Each drawer of a tool cabinet carries a catch at its rear corner, which a vertical lock bar drops into. Datum: outer face of the drawer's rear wall (y = 0, backwards positive), drawer's side (x = 0), slides' centreline (z = 0).

- Bar: 2.28 mm thick, front face at y = 17, with a window 10 mm wide. Locked, the window spans z = −25 to 7; unlocked, it stands 9.1 mm higher. It falls by its own weight of about 6 N.
- A drawer pushed shut while the bar is down must lift it and latch.
- The shut drawer may stand 3 mm either way from its nominal place.
- Cabinet back: y = 47.6.
- The rear wall offers a flat 24 mm wide, inward from the side.
- A locked drawer is tugged with 200 N, in line with its side.
- Drawers have the catch on the left or the right. 39,000 a year.

At 39,000 a year this is work for a progressive die, so the catch is one blank of 1.9 mm DC01 steel with a single bend. A 22 mm foot is spot-welded to the drawer's rear wall, and a 20 mm TIG seam at the heel of the bend keeps a tug from peeling it off. The arm stands on edge in line with the drawer's side, so a tug pulls it straight.

The arm is 24 mm high with a notch 8.3 mm long, which gives the 2.28 mm bar 3 mm of play on both sides. The barb's top is at z = 12. The locked bar's edge at 7 overlaps it by 5 mm, and the raised bar clears it by 4.1 mm. Behind the barb a 20 degree ramp falls to z = 4.5, below the bar's edge, so it slips under and lifts it.

The neck between the notches is 10 mm high. A tug of 200 N acting 9.5 mm off its middle gives 60 MPa in bending and 10.5 in tension.

Notch and ramp are repeated below, so the same piece turned over serves the other side. A 4 mm hole in the foot locates it for welding.

The model, in FreeCAD:

```python
"""Hook. Alike above and below, so that it serves either side of a drawer.

x = 0 is the middle of the arm's sheet, 0.95 mm in from the outer face of the drawer's side.
"""

import FreeCAD as App
import Part
from FreeCAD import Vector
from math import radians, sqrt, tan

LOCK_T = 1.9
CHANNEL_T = 2.28
BAR_T = CHANNEL_T
LOCATOR_D = 4
TRAY_D = 430
BAR_Y = 447
HOOK_H = 24
HOOK_PLAY = 3
BARB = 7
CREST = 1.5
RAMP = 22
RAMP_SLOPE = 20
FOOT, LOCATOR_AT = 22, 14  # welded foot, with a hole for die and jig

t, z, catch = LOCK_T, HOOK_H / 2, BAR_Y + BAR_T + HOOK_PLAY - TRAY_D


def edges_along_x(shape):
    return [e for e in shape.Edges if e.BoundBox.XLength > t / 2 and e.BoundBox.YLength < 0.01]


# folded sheet, t thick and of inside radius t
bend = Vector(1.5 * t, 2 * t, -z)
diagonal = Vector(-sqrt(0.5), -sqrt(0.5), 0)
outer_start, outer_end = Vector(-t / 2, 2 * t, -z), Vector(1.5 * t, 0, -z)
inner_start, inner_end = Vector(1.5 * t, t, -z), Vector(t / 2, 2 * t, -z)
outer_tip, inner_tip = Vector(-t / 2, catch + RAMP, -z), Vector(t / 2, catch + RAMP, -z)
foot_outer, foot_inner = Vector(FOOT, 0, -z), Vector(FOOT, t, -z)
profile = Part.Wire([
    Part.LineSegment(outer_tip, outer_start).toShape(),
    Part.Arc(outer_start, bend + diagonal * (2 * t), outer_end).toShape(),
    Part.LineSegment(outer_end, foot_outer).toShape(),
    Part.LineSegment(foot_outer, foot_inner).toShape(),
    Part.LineSegment(foot_inner, inner_start).toShape(),
    Part.Arc(inner_start, bend + diagonal * t, inner_end).toShape(),
    Part.LineSegment(inner_end, inner_tip).toShape(),
    Part.LineSegment(inner_tip, outer_tip).toShape(),
])
hook = Part.Face(profile).extrude(Vector(0, 0, HOOK_H))

# the bar drops into this notch
notch_w = BAR_T + 2 * HOOK_PLAY
notch = Part.makeBox(2 * t, notch_w, 2 * BARB, Vector(-t, catch - notch_w, z - BARB))
notch = notch.makeFillet(1, edges_along_x(notch))

nose = z - (RAMP - CREST) * tan(radians(RAMP_SLOPE))
ramp = Part.Face(Part.makePolygon([  # the ramp lifts the bar
    Vector(-t, catch + CREST, z),
    Vector(-t, catch + RAMP, nose),
    Vector(-t, catch + RAMP, z),
    Vector(-t, catch + CREST, z),
])).extrude(Vector(2 * t, 0, 0))

for cutter in (notch, ramp):
    hook = hook.cut(cutter).cut(cutter.mirror(Vector(0, 0, 0), Vector(0, 0, 1)))
hook = hook.makeFillet(1, [e for e in edges_along_x(hook) if e.CenterOfMass.y > catch + 1])

locator = Part.makeCylinder(LOCATOR_D / 2, 2 * t, Vector(LOCATOR_AT, -t, 0), Vector(0, 1, 0))

result = hook.cut(locator)
Part.show(result)
```
